- One of two uprights that carry a robotic arm's shoulder on its turntable; this one stands on the gear side. Five a year, dry room.
- Datum: the shoulder axis at the inner face. The link turns 0.5 mm inside that face.
- Turntable: 56.5 mm below the axis. Two M4 screws come up at ±19 mm, 4 mm outside the inner face.
- Bearings, entered from inside: 10 x 22 x 6 on the axis, and 12 x 21 x 5 for the pinion, 30.4 mm below. A tool must reach their inner rings from outside.
- A 5 mm pin turns with the link, on its centre line at 16 mm radius, and reaches 4 mm past the inner face. It must stop the link at 5° below level and at 155° above it, both counted from the right as seen from outside.
- Outside: two 4 mm sensor spigots (±10, 40 below) and two M2.5 cover screws (±17.5, 20 below).
- Inside: a gear guard on two M3 screws (±13.6, 33 below).
- Loads: 16 N m against a stop; 700 N at the gear teeth.

Two bearing seats and the stop must lie true to one another, so the cheek is milled from 8 mm 6061 plate, with both seats and the stop groove cut from the inner face.

- **Thickness:** the 6 mm seat leaves a 2 mm lip outside, and the M4 threads in the foot keep 2 mm of metal on each side.
- **Eyes:** 19 and 18.5 mm. The lips hold the outer rings, while a tool still reaches the inner ones.
- **Stop:** an arc groove 5.6 mm wide and 4.5 mm deep, whose ends meet the pin. At 16 N m the pin presses with 16 / 0.016 = 1,000 N on 5 x 4 mm, or 50 MPa. The groove keeps 2.2 mm of wall to the bearing seat.
- **Outline:** 50 mm wide, with an arc of 30 mm radius over the shoulder.
- **Outer face:** the guard's screws are countersunk there, between the reamed sensor holes and the cover's blind threads.

The model, in FreeCAD:

```python
"""Far cheek. The inner face lies on z = 0."""

import math
import FreeCAD as App
import Part
from FreeCAD import Vector

UP = Vector(0, 0, 1)
DOWN = Vector(0, 0, -1)
BACK = Vector(0, 1, 0)
PITCH = {2: 0.4, 2.5: 0.45, 3: 0.5, 4: 0.7, 5: 0.8, 6: 1, 8: 1.25}
CLEARANCE = {2: 2.4, 2.5: 2.9, 3: 3.4, 4: 4.5, 5: 5.5}
SUNK_HEAD = {2: 3.8, 2.5: 4.7, 3: 5.5, 4: 8.4}  # ISO 7046
SUNK_RIM = 0.2
LEAD_IN = 0.3
SEAT = 0.01  # the interference of a bearing ring or a dowel


def level(points, z):
    return [Vector(x, y, z) for x, y in points]


class Holes:
    """Holes of one size. The depth is that of the full diameter, or of the thread."""

    def __init__(self, at, along, d, depth, kind="drilled", blind=False, sink=0, fine=0):
        self.at = at
        self.along = along
        self.d = d
        self.depth = depth
        self.kind = kind  # or "tapped", "reamed"
        self.blind = blind
        self.sink = sink
        self.fine = fine  # pitch, if not coarse

    @property
    def pitch(self):
        return self.fine or PITCH[self.d]

    @property
    def drill(self):
        return round(self.d - self.pitch, 2) if self.kind == "tapped" else round(self.d - 0.2, 1) if self.kind == "reamed" else self.d

    @property
    def drilled(self):
        return self.depth + (2 * self.pitch if self.kind == "tapped" else 0.6 if self.kind == "reamed" else 0)


def sunk(size, at, along, depth, under=0):
    return Holes(at, along, CLEARANCE[size], depth, sink=SUNK_HEAD[size] + 2 * (SUNK_RIM + under))


def blind(size, at, along, reach):
    """Tapped for a screw that enters by `reach`."""
    return Holes(at, along, size, round(reach + 1.5 * PITCH[size], 2), "tapped", True)


def reamed(d, at, along, depth, blind=False):
    """With a lead-in at its mouth."""
    return Holes(at, along, d, depth, "reamed", blind, d + 2 * LEAD_IN)


class StopGroove:
    """An arc in which a pin runs; it meets the ends at the angles `start` and `end`."""

    def __init__(self, radius, pin, width, depth, start, end):
        self.radius = radius
        self.pin = pin
        self.width = width
        self.depth = depth
        self.start = start
        self.end = end


GEAR_BEARING = (10, 22, 6)  # 6900, beside the shoulder gear
PINION_BEARING = (12, 21, 5)  # 6801
FOOT_T = 20
BASE_T = 5
LEG_H = 43
STRIP_T = 2
LEG_Z = FOOT_T + BASE_T
BOX_H = 60
BOX_Z = LEG_Z + LEG_H + STRIP_T
DECK_Z = BOX_Z + BOX_H  # its upper face
DISC_T = 15
DISC_GAP = 2.5
DISC_Z = DECK_Z + DISC_GAP
SHOULDER_Z = 204
CHEEK_W, CHEEK_R, CHEEK_T = 50, 30, 8
CHEEK_H = SHOULDER_Z - DISC_Z - DISC_T
CHEEK_SCREW = 19
FAR_EYE = 19
PINION_EYE = 18.5
SHOULDER_LOW, SHOULDER_HIGH = 185, 25  # the link at its stops, from level on the right as seen from inside
SHOULDER_MODULE = 0.8
SHOULDER_TEETH = 57
SHOULDER_PINION_TEETH = 19
SHOULDER_CENTRES = SHOULDER_MODULE * (SHOULDER_TEETH + SHOULDER_PINION_TEETH) / 2
SHOULDER_STOP = StopGroove(16, 5, 5.6, 4.5, 180 - SHOULDER_LOW, 180 - SHOULDER_HIGH)  # the gear's dowel runs in the far cheek
MESH_GUARD_SCREWS = [(side * 13.6, -33) for side in (1, -1)]
CHEEK_TAPS = blind(4, [Vector(side * CHEEK_SCREW, -CHEEK_H, CHEEK_T / 2) for side in (1, -1)], BACK, 10)
CHEEK_GUARD = sunk(3, level(MESH_GUARD_SCREWS, CHEEK_T), DOWN, CHEEK_T)
SENSOR_POSTS = [(40, 10), (40, -10)]
SPIGOT = 4
CHEEK_SENSOR = reamed(SPIGOT, [Vector(y, -x, CHEEK_T) for x, y in SENSOR_POSTS], DOWN, CHEEK_T)
SHOULDER_SHELL_SCREWS = [(20, side * 17.5) for side in (1, -1)]
CHEEK_SHELL = blind(2.5, [Vector(y, -x, CHEEK_T) for x, y in SHOULDER_SHELL_SCREWS], DOWN, 3)


def drill(shape, *groups):
    for holes in groups:
        along = holes.along
        for p in holes.at:
            shape = shape.cut(Part.makeCylinder(holes.d / 2, holes.depth, p, along))
            if holes.blind:
                shape = shape.cut(Part.makeCylinder(holes.drill / 2, holes.drilled, p, along))
                shape = shape.cut(Part.makeCone(holes.drill / 2, 0, 0.3 * holes.drill, p + along * holes.drilled, along))
            if holes.sink:
                shape = shape.cut(Part.makeCone(holes.sink / 2, holes.d / 2, (holes.sink - holes.d) / 2, p, along))
    return shape


def bore(shape, diameter, start, depth, along=UP):
    return shape.cut(Part.makeCylinder(diameter / 2, depth, start, along))


def seat(shape, diameter, start, depth, along=UP):
    """A bore with a lead-in."""
    shape = bore(shape, diameter, start, depth, along)
    return shape.cut(Part.makeCone(diameter / 2 + LEAD_IN, diameter / 2, LEAD_IN, start, along))


def polar(radius, angle):
    return Vector(radius * math.cos(angle), radius * math.sin(angle), 0)


def groove_outline(stop):
    short = 2 * math.asin((stop.width - stop.pin) / 4 / stop.radius)
    start = math.radians(stop.start) + short
    end = math.radians(stop.end) - short
    middle = (start + end) / 2
    half = stop.width / 2
    inner, outer = stop.radius - half, stop.radius + half
    start_tip = polar(stop.radius, start) - polar(half, start + math.pi / 2)
    end_tip = polar(stop.radius, end) + polar(half, end + math.pi / 2)
    return Part.Face(Part.Wire([
        Part.Arc(polar(outer, start), polar(outer, middle), polar(outer, end)).toShape(),
        Part.Arc(polar(outer, end), end_tip, polar(inner, end)).toShape(),
        Part.Arc(polar(inner, end), polar(inner, middle), polar(inner, start)).toShape(),
        Part.Arc(polar(inner, start), start_tip, polar(outer, start)).toShape(),
    ]))


def cheek_outline():
    x = CHEEK_W / 2
    y = math.sqrt(CHEEK_R**2 - x**2)
    left, right = Vector(-x, y, 0), Vector(x, y, 0)
    sides = Part.makePolygon([left, Vector(-x, -CHEEK_H, 0), Vector(x, -CHEEK_H, 0), right])
    top = Part.Arc(right, Vector(0, CHEEK_R, 0), left).toShape()
    return Part.Face(Part.Wire(sides.Edges + [top]))


gear_axis = Vector(0, 0, 0)
pinion_axis = Vector(0, -SHOULDER_CENTRES, 0)

plate = cheek_outline().extrude(UP * CHEEK_T)
plate = bore(plate, FAR_EYE, gear_axis, CHEEK_T)
plate = seat(plate, GEAR_BEARING[1] - SEAT, gear_axis, GEAR_BEARING[2])
plate = bore(plate, PINION_EYE, pinion_axis, CHEEK_T)
plate = seat(plate, PINION_BEARING[1] - SEAT, pinion_axis, PINION_BEARING[2])
plate = plate.cut(groove_outline(SHOULDER_STOP).extrude(UP * SHOULDER_STOP.depth))
plate = drill(plate, CHEEK_TAPS, CHEEK_SENSOR, CHEEK_SHELL, CHEEK_GUARD)

result = plate.removeSplitter()
Part.show(result)
```
